Design the swivelling body of the front caster of a 4 kg robot vacuum. Heights are from the floor, positions from the swivel axis.

- It turns endlessly in a round socket of 50 mm whose flat plastic roof is at height 36 and carries the load.
- A steel stem of 5 mm, fixed in the body, runs up through the roof. Its head, 8 mm wide and 1.3 mm thick, is at the lower end.
- A barrel roller of 26 mm diameter and 24 mm width turns on a steel pin of 3 x 32 mm, 9.5 mm behind the axis at height 13. The pin is fixed in the body.
- Worst load: the whole robot lands on the caster, 39 N.
- Keep at least 5 mm above the floor. Expect hair, grit and water. The caster is pulled out by hand for cleaning.

Yearly need: 100,000.

The body slides on the socket's roof without grease, in wet and grit, so it is moulded in acetal. It is a rounded bowl of radius 23.4, which leaves more than 1 mm to the socket all round. Its underside is 7 mm above the floor and its walls are about 1.8 mm thick.

The roller's slot is 25.3 mm wide at the pin, 0.66 mm a side, and its roof at 27.5 clears the roller by 1.5 mm. Bosses thicken the walls at the pin. Its holes are 2.95 mm for a press fit, and two slides draw them. Under 39 N the pin presses on about 3 x 6.6 mm, or 2 MPa.

A central boss of 9.6 mm rises to height 35.95 and bears on the roof. The stem is pressed into its 4.95 mm bore, with the head against the slot's roof, so pulling the caster out loads the head and not only the press fit.

CAD program (build123d, mm):

```python
"""Caster body."""

import math
from build123d import *

DRAFT, DEEP_DRAFT = 1, 0.6
THIN = 1.8
TIGHT = 0.05
SOCKET_ROOF = 36
SWIVEL_R, SWIVEL_BOTTOM, SWIVEL_TOP, FORK_ROOF = 23.4, 7, 29.3, 27.5
TRAIL, CASTER_R, CASTER_W = 9.5, 13, 24
STEM_D = 5
SIDE = Plane.YZ  # sketches are (y, z), levels are x


def outline(*corners):
    """A polygon; a third number rounds that corner."""
    with BuildSketch() as sketch:
        Polygon(*[corner[:2] for corner in corners], align=None)
        for u, v, *radius in corners:
            if radius and radius[0]:
                fillet(sketch.vertices().sort_by_distance((u, v, 0))[0], radius[0])
    return sketch.sketch


def rect(u0, u1, v0, v1, r=0, grow=0):
    u0, u1, v0, v1, r = min(u0, u1) - grow, max(u0, u1) + grow, min(v0, v1) - grow, max(v0, v1) + grow, r and r + grow
    return outline((u0, v0, r), (u1, v0, r), (u1, v1, r), (u0, v1, r))


def discs(d, *centres):
    with BuildSketch() as sketch, Locations(*[centre[:2] for centre in centres] or [(0, 0)]):
        Circle(d / 2)
    return sketch.sketch


def drafted(sketch, start, end, angle=DRAFT, on=Plane.XY):
    """A sketch extruded from one level to another, narrowing by its draft as it goes."""
    base, way, solids = on.offset(start), on.z_dir * math.copysign(1, end - start), []
    for face in sketch.faces():
        with BuildPart() as block:
            extrude(base * face, amount=abs(end - start), dir=way)
            if angle:
                draft([f for f in block.faces() if abs(f.normal_at().dot(way)) < 0.5], Plane(base.origin, z_dir=way), angle)
        solids += block.solids()
    return Part(Compound(solids).wrapped)


def pad(sketch, start, end, angle=DRAFT, on=Plane.XY):
    add(drafted(sketch, start, end, angle, on))


def pocket(sketch, start, end, angle=DRAFT, on=Plane.XY):
    add(drafted(sketch, start, end, angle, on), mode=Mode.SUBTRACT)


def bore(d, start, end, *centres, on=Plane.XY):
    pocket(discs(d, *centres), start, end, 0, on)


def lathed(*profile, arc=360):
    """A profile of (radius, z) corners revolved about z, evenly to both sides of straight ahead."""
    with BuildPart() as body:
        revolve(Rot(0, 0, -90 - arc / 2) * Plane.XZ.location * outline(*profile), Axis.Z, arc)
    return body.part


def pair(sketch):
    """A sketch on the left with its mirror image on the right."""
    return sketch + sketch.mirror(Plane.YZ)


def fork_plan(grow=0):
    return rect(-CASTER_W / 2 - 0.5 - grow, CASTER_W / 2 + 0.5 + grow, -30, 40) & discs(56 + 2 * grow, (0, TRAIL + 13))


bowl = lambda inset: lathed((0, SWIVEL_BOTTOM + inset), (SWIVEL_R - 0.3 - inset, SWIVEL_BOTTOM + inset, 15 - inset), (SWIVEL_R - inset, SWIVEL_TOP + inset), (0, SWIVEL_TOP + inset))
axle = (TRAIL, CASTER_R)
with BuildPart() as room:
    add(bowl(THIN))
    pocket(fork_plan(THIN + 0.3), 0, SWIVEL_TOP + 2, DEEP_DRAFT)
    pocket(rect(-30, 30, TRAIL - 2.2, TRAIL + 2.2), 0, CASTER_R + 3)
with BuildPart() as body:
    add(bowl(0))
    pad(pair(rect(CASTER_W / 2, CASTER_W / 2 + 4, TRAIL - 6, TRAIL + 6, 1)), CASTER_R + 7, CASTER_R - 3.5)  # the axle's bosses
    add(room.part, mode=Mode.SUBTRACT)
    pocket(fork_plan(0.3), 0, FORK_ROOF, DEEP_DRAFT)
    pad(discs(STEM_D + 4.6), SWIVEL_TOP - 0.5, SOCKET_ROOF - 0.05)
    bore(STEM_D - TIGHT, FORK_ROOF - 1, SOCKET_ROOF)
    pocket(pair(rect(0, 15, TRAIL - 1.1, TRAIL + 1.1)), 0, CASTER_R, 0)
    bore(3 - TIGHT, -30, 30, axle, on=SIDE)

result = body.part
```
